The crank room of a plunger pump is open at the back, through a window 260 mm wide and 140 mm high, so that the connecting rods can be reached. Design the cover for it. All positions are from the window's centre, which is level with the crank. The crankcase offers a flat face about 340 x 200 mm with M10 threads at (±149, 0) and (±75, ±82), and a 0.5 mm gasket. The cover also carries the oil filler: a bought G1 cap, 41 mm across, with a 130 mm dipstick that must reach well below the crank's axis, where the oil stands. Inside there is splashing oil and no pressure; outside there is wash water. Yearly need: 400.

Nothing loads this cover but its screws, so it is cast in aluminium A356, faced on the joint, drilled and painted.

It is 324 x 186 mm, which leaves a sealing land all round the window. The top is arched to 39 mm and the inside follows it, 9 mm lower at the crown, to keep the wall even. Metal is left round the six screws, which sit in notches on spot faces 10 mm above the joint.

The arch makes room for the filler. Its face is 68 mm above centre and 37 mm behind the joint, leaning 20 degrees back from upright, so that the cap can be reached from behind. At that angle the dipstick passes down through the cover and the window, and ends about 53 mm below the crank's axis. The G1 thread runs in a boss that is cast on and grows out of the arch.

The part in FreeCAD (millimetres):

```python
"""Rear cover."""

import math
import FreeCAD as App
import Part
from FreeCAD import Vector

M10 = (10, 1.5, 8.5)
G1 = (33.249, 2.309, 30.5)
CLEARANCE, SPOT_FACE = {M10: 11}, {M10: 18, G1: 50}
TAP_DEPTH = {G1: 16}
STOCK, DRAFT = 3, 2  # on castings
REAR_SIZE, REAR_R, REAR_SEAT, REAR_CROWN = (324, 186), 28, 10, 39
REAR_SCREWS = [(-149, 0), (-75, 82), (75, 82), (149, 0), (75, -82), (-75, -82)]
FILLER_AT, FILLER_TILT, FILLER_DEPTH = (0, 68, 37), 20, 48

X, Y, Z = Vector(1, 0, 0), Vector(0, 1, 0), Vector(0, 0, 1)


def polar(r, angle, x=0):
    return x + r * math.cos(math.radians(angle)), r * math.sin(math.radians(angle))


FILLER_FACE = App.Placement(Vector(*FILLER_AT), App.Rotation(X, FILLER_TILT - 90))


def holes(face, points, d, depth, above=10):
    """Plain holes, to be cut from a part."""
    tools = Part.makeCompound(
        [Part.makeCylinder(d / 2, depth + above, Vector(x, y, -depth)) for x, y in points]
    )
    tools.Placement = face
    return tools


def egg(r0, r1, apart):
    """Two circles and their tangents: r0 at the origin, r1 along -x."""
    lean = 90 + math.degrees(math.asin((r0 - r1) / apart))
    a, b = Vector(*polar(r0, -lean)), Vector(*polar(r0, lean))
    c, d = Vector(*polar(r1, lean, -apart)), Vector(*polar(r1, -lean, -apart))
    return Part.Face(
        Part.Wire(
            [
                Part.Arc(a, Vector(r0, 0, 0), b).toShape(),
                Part.LineSegment(b, c).toShape(),
                Part.Arc(c, Vector(-apart - r1, 0, 0), d).toShape(),
                Part.LineSegment(d, a).toShape(),
            ]
        )
    )


def drafted_r(r, height, taper):
    """What is left of a radius at the top of a draft."""
    return r - height * math.tan(math.radians(taper))


def drafted_bar(length, width, height, taper):
    """A bar from the origin along x, with draft on its two long sides."""
    low, high = width / 2, drafted_r(width / 2, height, taper)
    section = Part.makePolygon(
        [
            Vector(0, -low, 0),
            Vector(0, low, 0),
            Vector(0, high, height),
            Vector(0, -high, height),
            Vector(0, -low, 0),
        ]
    )
    return Part.Face(section).extrude(Vector(length, 0, 0))


def drafted_block(size, r, height, taper):
    """A rounded rectangle raised with draft; its corners are conical."""
    x, y = size[0] / 2 - r, size[1] / 2 - r
    along = drafted_bar(2 * x, size[1], height, taper).translated(Vector(-x, 0, 0))
    across = drafted_bar(2 * y, size[0], height, taper).translated(Vector(-y, 0, 0))
    corners = [
        Part.makeCone(r, drafted_r(r, height, taper), height, Vector(), Z, 90)
        .rotated(Vector(), Z, angle)
        .translated(Vector(cx, cy, 0))
        for angle, cx, cy in [(0, x, y), (90, -x, y), (180, -x, -y), (270, x, -y)]
    ]
    return along.multiFuse([across.rotated(Vector(), Z, 90)] + corners).removeSplitter()


def pillow(size, r, base, edge, crown, rounded):
    """A drafted block from z = base whose top is arched across y."""
    radius = ((size[1] / 2) ** 2 + (crown - edge) ** 2) / 2 / (crown - edge)
    # turned about y, which leaves the cylinder's seam at the bottom
    arch = (
        Part.makeCylinder(radius, 2 * size[0], Vector(0, 0, -size[0]))
        .rotated(Vector(), Y, 90)
        .translated(Vector(0, 0, crown - radius))
    )
    block = (
        drafted_block(size, r, crown - base + 1, DRAFT + 1)
        .translated(Vector(0, 0, base))
        .common(arch)
    )
    top = max(block.Faces, key=lambda face: face.CenterOfMass.z)
    return block.makeFillet(rounded, top.Edges)


def notch(x, y):
    """Room for a screw at x, y, open to the nearest side of the cover."""
    r, height, taper = 11, 30, -4
    outward = math.copysign(90, y) if y else 90 - math.copysign(90, x)
    end = Part.makeCone(r, drafted_r(r, height, taper), height, Vector(), Z, 180)
    return (
        end.rotated(Vector(), Z, 90)
        .fuse(drafted_bar(30, 2 * r, height, taper))
        .removeSplitter()
        .rotated(Vector(), Z, outward)
        .translated(Vector(x, y, REAR_SEAT + 1.5))
    )


def rear_cover_casting():
    # metal round the screws and the filler's thread
    screw_posts = [
        Part.makeCone(19, drafted_r(19, 40, -3), 40, Vector(x, y, -STOCK))
        for x, y in REAR_SCREWS
    ]
    filler_post = drafted_block((44, 44), 10, 40, -3).translated(Vector(0, 70, -STOCK))
    room = pillow(
        (REAR_SIZE[0] - 28, REAR_SIZE[1] - 28), 15, -STOCK, 11, REAR_CROWN - 9, 6
    )
    for post in screw_posts + [filler_post]:
        room = room.cut(post)

    filler = egg(28, 23, 60).extrude(Vector(0, 0, -85))
    filler.Placement = FILLER_FACE.multiply(
        App.Placement(Vector(0, 60, 2), App.Rotation(Z, 90))
    )

    casting = (
        pillow(REAR_SIZE, REAR_R, -STOCK, REAR_SEAT + 3, REAR_CROWN, 8)
        .fuse(filler)
        .removeSplitter()
        .cut(room)
    )
    # notches for the screws
    for x, y in REAR_SCREWS:
        casting = casting.cut(notch(x, y))
    return casting


seat = App.Placement(Vector(0, 0, REAR_SEAT), App.Rotation())
below = Part.makeBox(500, 500, 150, Vector(-250, -250, -150))

result = (
    rear_cover_casting()
    .cut(below)
    .cut(holes(seat, REAR_SCREWS, SPOT_FACE[M10], 0))
    .cut(holes(seat, REAR_SCREWS, CLEARANCE[M10], 15))
    .cut(holes(FILLER_FACE, [(0, 0)], SPOT_FACE[G1], 0))
    .cut(holes(FILLER_FACE, [(0, 0)], G1[0], TAP_DEPTH[G1]))
    .cut(holes(FILLER_FACE, [(0, 0)], G1[2], FILLER_DEPTH))
    .removeSplitter()
)
Part.show(result)
```
